Front and body of the right leaf of a sliding aisle door; everything else on the leaf fastens to it. x runs from the meeting edge, y back from the front, z up from the floor, in mm.

- Room: x to 640, z 20 to 2,000. A rail bears on the leaf's back at y 25.
- Pane 453 x 1,490, centred at x 317.5, z 1,118; view at least 350 x 1,300.
- M4 screws 149 apart about x 317.5: five in the front at z 57.5, five in the top at y 15. Eight more in the outer side at y 13.5, 275 apart about z 1,015.5.
- M5 screws from behind at x 12: z 118.5 and 133.5, and 16 and 48 either side of 958 and 1,310.
- At x 38.5: a grip body 25 x 91 at z 958 with M3 screws 103 apart, and a handle body 24.6 x 134.6 at z 1,107.
- Inner uprights 22 deep are welded in.
- Loads: 250 N at the grip, 500 N sideways at z 1,310.
- 1,000 a year, indoors.

Most of the fittings screw on from outside, so the skin needs many threads in thin sheet. It is a pan of DC01 steel, 1.5 thick, punched on a turret, folded and powder coated after welding. Plain 1.5 sheet would give an M5 screw under two pitches; collars drawn 1.3 deeper give 2.8 mm, or 3.5 pitches.

The sides fold back 25 to reach the rail's plane and then inward by 22. That return carries the M5 line at x 12, and leaves 23.5 - 1.5 = 22 inside for the uprights. The top and bottom flanges are 21 deep. All bends share one inside radius of 2.5, so one set-up folds them, and the corners are relieved by 4.75 so that bends do not run into each other.

The window opening is 425 x 1,462 with corners of 20, which leaves the pane a 14 mm lap all round. The grip and handle cut-outs are covered by their fittings. Other cut edges are broken by 0.25 for the hand.

CAD program (FreeCAD, mm):

```python
"""Right skin. Steel pan of the right (1) or left (-1) leaf."""

import FreeCAD as App
import Part
from FreeCAD import Vector

SKIN = 1.5
BREAK = 0.25  # edge break of the blanks that are too long to tumble, and pass a deburring brush instead
WIDTH, TOP, BOTTOM, DEPTH = 635, 1994, 22, 25
MIDDLE = WIDTH / 2
RETURN, END_FLANGE = 22, 21
SKIN_R = 2.5  # inside radius of the skin's bends
RELIEF, CORNER_GAP = SKIN_R + 1.5 * SKIN, 0.3  # open corners of the pan
COLLAR = 1.3  # height of the tapped collars, which give 3.5 pitches of thread or more
RETURN_X = 12  # line of the screws in the meeting return
WINDOW_W, WINDOW_H, WINDOW_R, WINDOW_Z = 425, 1462, 20, 1118
GRIP_X = 38.5  # line of pulls and handle
PULL_Z = 958
PULL_SCREWS = 103
PULL_CUTOUT = (92, 26)
SPINDLE_Z = 1147
HANDLE_CUTOUT = (25, 135)
CUTOUT_Y = -40
KEEPER_SCREWS = (-82, 82)
HOLDER_HOLE = 8.5
HOLDER_Z = 66
HOLDER_Y = 5
BOTTOM_HOLDER, SIDE_HOLDER = (WIDTH, 5, 149), (1957, 8, 275)  # length, screws, pitch
BOTTOM_SET = 6
SIDE_Z = TOP - SIDE_HOLDER[0] / 2
HEAD_Y, HEAD_HOLE = 9.5, HOLDER_HOLE - BOTTOM_SET / 2  # the top flange takes the same brush holder as the foot of the front, screwed at one end of its slots, with the brush behind the leaf
ALIGN_Z = {1: 126, -1: 90}  # right leaf, left leaf
ALIGN_SCREWS = 15
STOP_Z = 1310
BLADE_SCREWS = (-48, -16, 16, 48)

X, Y, Z = Vector(1, 0, 0), Vector(0, 1, 0), Vector(0, 0, 1)


def row(length, count, pitch):
    """Evenly spaced places about the middle of a strip."""
    return [(k - (count - 1) / 2) * pitch for k in range(count)]


def edges_along(shape, axis):
    """Edges of a box that run along an axis."""
    return [e for e in shape.Edges if abs(e.tangentAt(e.FirstParameter).dot(axis)) > 0.99]


def cut_edges(sheet):
    """Where the narrow, cut faces of a thin, folded sheet meet its two sides."""
    narrow = [f for f in sheet.Faces if f.Area < SKIN * f.OuterWire.Length / 2]
    edges = [e for face in narrow for e in face.Edges]
    return [e for e in edges if sum(e.isSame(other) for other in edges) == 1]


def tapped_holes(side):
    """A skin's tapped collars as (thread, place, place): in its face, its outer and top flanges and its meeting return."""
    face = [(4, MIDDLE + x, HOLDER_Z - HOLDER_HOLE) for x in row(*BOTTOM_HOLDER)]
    face += [(3, GRIP_X, PULL_Z + k * PULL_SCREWS / 2) for k in (-1, 1)]
    flange = [(4, HOLDER_Y + HOLDER_HOLE, SIDE_Z + z) for z in row(*SIDE_HOLDER)]
    top = [(4, MIDDLE + x, HEAD_Y + HEAD_HOLE) for x in row(*BOTTOM_HOLDER)]
    back = [(5, RETURN_X, ALIGN_Z[side] + k * ALIGN_SCREWS / 2) for k in (-1, 1)]
    back += [(5, RETURN_X, SPINDLE_Z + z) for z in KEEPER_SCREWS if side < 0]
    back += [(5, RETURN_X, middle + z) for middle in (PULL_Z, STOP_Z) for z in BLADE_SCREWS]
    return face, flange, top, back


side = 1

face, flange, top, back = tapped_holes(side)
collars = [(d, Vector(x, 0, z), Y) for d, x, z in face]
collars += [(d, Vector(WIDTH, y, z), -X) for d, y, z in flange]
collars += [(d, Vector(x, y, TOP), -Z) for d, x, y in top]
collars += [(d, Vector(x, DEPTH, z), -Y) for d, x, z in back]


def collar_pins(wall):
    """Cylinders at all collars, as wide as the thread and a wall around it."""
    return [
        Part.makeCylinder((d + wall) / 2, SKIN + COLLAR, place, inward)
        for d, place, inward in collars
    ]


# face, side flanges and returns
sides = Part.makeBox(WIDTH, DEPTH, TOP - BOTTOM, Vector(0, 0, BOTTOM))
sides = sides.makeFillet(SKIN_R + SKIN, edges_along(sides, Z))
sides_inside = Part.makeBox(
    WIDTH - 2 * SKIN, DEPTH - 2 * SKIN, TOP - BOTTOM, Vector(SKIN, SKIN, BOTTOM)
)
sides_inside = sides_inside.makeFillet(SKIN_R, edges_along(sides_inside, Z))
opening = Part.makeBox(
    WIDTH - 2 * RETURN, DEPTH / 2, TOP - BOTTOM, Vector(RETURN, DEPTH / 2, BOTTOM)
)
sides = sides.cut(sides_inside).cut(opening)
for z in (BOTTOM, TOP - RELIEF):
    sides = sides.cut(Part.makeBox(WIDTH, RELIEF, RELIEF, Vector(0, 0, z)))

# face, bottom and top flanges
ends = Part.makeBox(WIDTH - 2 * RELIEF, END_FLANGE, TOP - BOTTOM, Vector(RELIEF, 0, BOTTOM))
ends = ends.makeFillet(
    SKIN_R + SKIN, [e for e in edges_along(ends, X) if e.CenterOfMass.y < END_FLANGE / 2]
)
ends_inside = Part.makeBox(
    WIDTH - 2 * RELIEF,
    END_FLANGE - SKIN,
    TOP - BOTTOM - 2 * SKIN,
    Vector(RELIEF, SKIN, BOTTOM + SKIN),
)
ends_inside = ends_inside.makeFillet(
    SKIN_R, [e for e in edges_along(ends_inside, X) if e.CenterOfMass.y < END_FLANGE / 2]
)
ends = ends.cut(ends_inside)

# beyond their bends the flanges run on and all but close the corners
flanges = [
    Part.makeBox(
        WIDTH - 2 * (SKIN + CORNER_GAP),
        END_FLANGE - RELIEF,
        SKIN,
        Vector(SKIN + CORNER_GAP, RELIEF, z),
    )
    for z in (BOTTOM, TOP - SKIN)
]

window = Part.makeBox(
    WINDOW_W, SKIN, WINDOW_H, Vector(MIDDLE - WINDOW_W / 2, 0, WINDOW_Z - WINDOW_H / 2)
)
window = window.makeFillet(WINDOW_R, edges_along(window, Y))

skin = sides.fuse(ends).removeSplitter()
skin = skin.multiFuse(flanges).removeSplitter()
skin = skin.cut(window).removeSplitter()
skin = skin.makeChamfer(BREAK, cut_edges(skin))

length, width = PULL_CUTOUT
left, right = GRIP_X - width / 2, GRIP_X + width / 2
low, high = PULL_Z - (length - width) / 2, PULL_Z + (length - width) / 2
slot = Part.Wire(
    [
        Part.LineSegment(Vector(left, 0, low), Vector(left, 0, high)).toShape(),
        Part.Arc(
            Vector(left, 0, high), Vector(GRIP_X, 0, PULL_Z + length / 2), Vector(right, 0, high)
        ).toShape(),
        Part.LineSegment(Vector(right, 0, high), Vector(right, 0, low)).toShape(),
        Part.Arc(
            Vector(right, 0, low), Vector(GRIP_X, 0, PULL_Z - length / 2), Vector(left, 0, low)
        ).toShape(),
    ]
)
skin = skin.cut(Part.Face(slot).extrude(Vector(0, SKIN, 0)))
if side > 0:
    width, height = HANDLE_CUTOUT
    corner = Vector(GRIP_X - width / 2, 0, SPINDLE_Z + CUTOUT_Y - height / 2)
    skin = skin.cut(Part.makeBox(width, SKIN, height, corner))

skin = skin.multiFuse(collar_pins(SKIN)).cut(collar_pins(0)).removeSplitter()
if side < 0:
    skin = skin.mirror(Vector(0, 0, 0), X)

result = skin
Part.show(result)
```
